- Sits on each end of a crawler idler's fixed axle, keeps its distance from the side plate, and takes the pull that tensions the belt.
- Datum: the outer face of a mud shield on the axle, 44 mm in diameter. The side plate's inner face is 50.8 mm farther out.
- The axle is 17 mm in diameter. A screw in its end clamps plate, this part and shield together.
- An M8 threaded rod comes from behind, square to the axle, 40.8 mm from the shield. It ends 9.5 mm from the axle's centre.
- The belt's edge runs 25.8 mm from the shield, and the rod must stay outside it.
- Pull: up to 1.6 kN.
- Wet soil.
- 20 a year.

This is a spacer and an anchor in one turned piece of 6061, anodised.

As a spacer it is 50.8 mm long and 25 mm in diameter. Its 17.5 mm bore slides over the axle, and the chamfered end still has 210 mm² to carry the clamping force.

Only the last 20 mm, against the side plate, grows to 44 mm. That puts the thread on the rod's line, where an 8 mm rod passes 11 mm outside the belt's edge.

The larger diameter is there for thread length. From its surface to the bore there are 13.2 mm, of which the rod fills 12.5. With half the thread's cylinder carrying, 1.6 kN shears it at about 10 MPa (1,600 / (π x 8 x 12.5 x 0.5)). The thread is tapped from one side only.

The part in CadQuery (millimetres):

```python
"""Tension collar. The idler's spacer; the tension rod screws into its collar."""

import cadquery as cq

EDGE = 0.5  # chamfer on the outer rims
SPACER_PLAY = 0.5
MODULE_W = 230
ROLLER_W = 100
BALL_BORE = 17
LAND_L = 13
SHIELD_T = 1.2
SPACER_U = ROLLER_W / 2 + LAND_L + SHIELD_T
SPACER_D, SPACER_L = 25, MODULE_W / 2 - SPACER_U
COLLAR_D, COLLAR_L = 44, 20
TENSION_U = (MODULE_W - COLLAR_L) / 2

spacer = cq.Workplane("XY").circle(SPACER_D / 2).extrude(SPACER_L).faces("<Z").edges().chamfer(EDGE)

collar = (
    cq.Workplane("XY")
    .workplane(offset=SPACER_L - COLLAR_L)
    .circle(COLLAR_D / 2)
    .extrude(COLLAR_L)
    .faces("<Z or >Z")
    .edges()
    .chamfer(EDGE)
    .union(spacer)
    .faces(">Z")
    .workplane()
    .hole(BALL_BORE + SPACER_PLAY)
)

tension_hole = cq.Workplane("YZ", origin=(0, 0, TENSION_U - SPACER_U)).circle(4).extrude(COLLAR_D)

result = collar.cut(tension_hole)
```
